Two of these carry the folding handle of a power module, so 60,000 are needed a year, and each takes 75 N straight away from the face it stands on. An M3 screw comes through the face from behind and stands 6.2 mm out of it; the screw's centre is only 4.9 mm from the case's top or bottom edge, which the post may not pass. The handle's end is a flat 2.9 mm thick, rounded to 3 mm about a 2 mm pin, with a 0.5 mm wave washer beside it; it swings half a turn from side to side, and its 6 mm rod must clear parts that stand 4 mm off the face.

The edge distance rules out a 10 mm post, so I choose 7 mm, which stays 1.4 mm inside the case's outline. At 60,000 a year, heading from wire wastes less than turning from bar. The steel is C10C, then slotted, drilled, tapped and nickel plated.

The slot is 3.4 mm wide, for the flat and its washer, and its floor is 7.1 mm up. The M3 thread runs from the foot to that floor; the screw ends 0.9 mm below it and cannot touch the handle.

The pin sits 10.35 mm up. That gives the rounded end 0.25 mm of play over the floor and holds the folded rod 7.35 mm off the face. The pin's hole is 2.05 mm, a close seat for a rivet. Each prong is 1.8 mm thick at its middle, so 75 N bears on the pin at about 10 MPa. The post ends at 13.2 mm, with its ends chamfered 0.4 mm.

The part in CadQuery (millimetres):

```python
"""Handle post."""

import cadquery as cq

ROD = 6
TANG = 2.9
POST_D = 7
POST_L = 13.2
POST_CHAMFER = 0.4
WAVE_T = 0.5  # a wave washer on each flat end holds the handle where it is left
SLOT_W, SLOT_FLOOR, END_PLAY = TANG + WAVE_T, 7.1, 0.25
PIVOT_Y = SLOT_FLOOR + ROD / 2 + END_PLAY
PIN_SEAT = 2.05

pin_hole = (
    cq.Workplane("XZ", origin=(0, 0, PIVOT_Y))
    .circle(PIN_SEAT / 2)
    .extrude(POST_D, both=True)
)

post = (
    cq.Workplane("XY")
    .circle(POST_D / 2)
    .extrude(POST_L)
    .faces("|Z")
    .edges()
    .chamfer(POST_CHAMFER)
    .faces(">Z")
    .workplane()
    .rect(2 * POST_D, SLOT_W)
    .cutBlind(SLOT_FLOOR - POST_L)
    .faces("<Z")
    .workplane()
    .hole(3)  # M3
    .cut(pin_hole)
)

result = post
```
